Top plate of an indoor robot's tower, 2 a year. It carries an arm on a slide, a screen, a bin and a speaker box.

- Datum: centre, x right, y back.
- Below: four 20 mm square posts, M5, at (±150, ±145).
- Slide beams: M5 at x = -70 and 154, y = 13 and 57. Slide, arm and load weigh 35 N.
- Screen stands: M4 at x = -172 and 64, y = -149 and -125.
- Bin: M4 at (101, -57), (101, -125), (191, -146).
- Speaker box: 2.9 mm tapping screws on 108 x 73 about (-140, -58).
- Cable chain: M3 at (-1, 130) and (-1, 142), with its loom tied down at (-18, 136).
- Stop button: 16 mm thread at (-178, 105).
- 20 mm grommets at (-64, 136), (-112, -69), (-30, -85).
- Plan limit 450 x 400 mm. Weight matters: the robot is carried by hand.

This is a flat plate with many holes and only two made a year, so I cut it by laser from clear acrylic. The outline of 400 x 320 mm takes in every fitting; the tightest are the speaker box's screws, whose centres lie 6 mm from the left edge.

It is 5 mm thick. Treating the deck as a strip 300 mm wide across the 290 mm between post rows, the slide's 35 N gives 35 x 290 / 4 = 2.5 N m, or about 2 MPa. Strength is no problem, but the same strip sags about 2 mm. I accept that for the weight, and because bin and arm stand on the same deck; the effect on picking must be tested.

Holes for M3 and 2.9 mm screws are 3.6 mm, to allow for the laser's taper and for printed parts that come out slightly off pitch. Two 4 mm holes, 16 mm apart, take a cable tie, so that pull on the loom ends at the deck.

The part in FreeCAD (millimetres):

```python
"""Top deck."""

import math
import FreeCAD as App
import Part
from FreeCAD import Vector

CLEAR = {3: 3.4, 4: 4.5, 5: 5.5, 6: 6.6}
LASER_M3 = 3.6  # coarse clearance, which the laser cuts in a 5 mm deck
TIE_HOLE = 4
TIE_T = 1
CARRIAGE_BUNDLE = 15
DECK_W, DECK_D, DECK_T, DECK_R = 400, 320, 5, 6
PILLAR_X = 188
POST_Y = 145
LOWER_X = 170
UPPER_X = 150
GROMMET_HOLE = 20
VOICE_WAY = (-112, -69)
SCREEN_WAY = (-30, -85)
STOP_AT = (-178, 105)  # on the top deck, open from above and beyond the arm's reach
SCREEN = (184, 122, 14)
SCREEN_AT = (-54, -152, 6.5)
STAND_BOLTS = [(26, 3), (26, 27)]
BIN_AT = (137, -97)
BIN_BOLTS = [(-36, 40), (-36, -28), (54, -49)]
VOICE_AT = (-140, -58)
VOICE_SCREWS = (108, 73)
SLIDE_Y = 35
BEAM_X = -98
BEAM_Y = 22
BEAM_SCREWS = (28, 252)
CHAIN_FOOT = (16, 136)
CHAIN_SCREWS = [(-17, -6), (-17, 6)]
CHAIN_TIE = -34
CHAIN_WAY = -80


def polar(radius, angle, start=(0, 0)):
    return (start[0] + radius * math.cos(math.radians(angle)), start[1] + radius * math.sin(math.radians(angle)))


def grid(size, centre=(0, 0)):
    return [(centre[0] + i * size[0] / 2, centre[1] + j * size[1] / 2) for i in (-1, 1) for j in (-1, 1)]


def shifted(points, by):
    return [(x + by[0], y + by[1]) for x, y in points]


def tie_holes(bundle, at, across):
    return [polar(side * (bundle + TIE_T) / 2, across, at) for side in (-1, 1)]


POSTS = {x: grid((2 * x, 2 * POST_Y)) for x in (PILLAR_X, LOWER_X, UPPER_X)}
LOOM_WAY, DECK_TIE = ((CHAIN_FOOT[0] + x, CHAIN_FOOT[1]) for x in (CHAIN_WAY, CHAIN_TIE))
TOP_WAYS = [LOOM_WAY, VOICE_WAY, SCREEN_WAY]
STANDS = [(SCREEN_AT[0] + side * SCREEN[0] / 2, SCREEN_AT[1]) for side in (-1, 1)]
STAND_HOLES = [(x + side * dx, y + dy) for side, (x, y) in zip((-1, 1), STANDS) for dx, dy in STAND_BOLTS]
BEAM_HOLES = [(BEAM_X + x, SLIDE_Y + side * BEAM_Y) for side in (-1, 1) for x in BEAM_SCREWS]
depth = DECK_D
thickness = DECK_T
radius = DECK_R
holes = {
    LASER_M3: grid(VOICE_SCREWS, VOICE_AT) + shifted(CHAIN_SCREWS, CHAIN_FOOT),
    TIE_HOLE: tie_holes(CARRIAGE_BUNDLE, DECK_TIE, 90),
    CLEAR[4]: STAND_HOLES + shifted(BIN_BOLTS, BIN_AT),
    CLEAR[5]: POSTS[UPPER_X] + BEAM_HOLES,
    16.2: [STOP_AT],
    GROMMET_HOLE: TOP_WAYS,
}

sheet = Part.makeBox(DECK_W, depth, thickness, Vector(-DECK_W / 2, -depth / 2, 0))
sheet = sheet.makeFillet(radius, [e for e in sheet.Edges if e.BoundBox.ZLength > thickness / 2])
sheet = sheet.cut([Part.makeCylinder(d / 2, thickness + 2, Vector(x, y, -1))
                   for d, places in holes.items() for x, y in places])

result = sheet
Part.show(result)
```
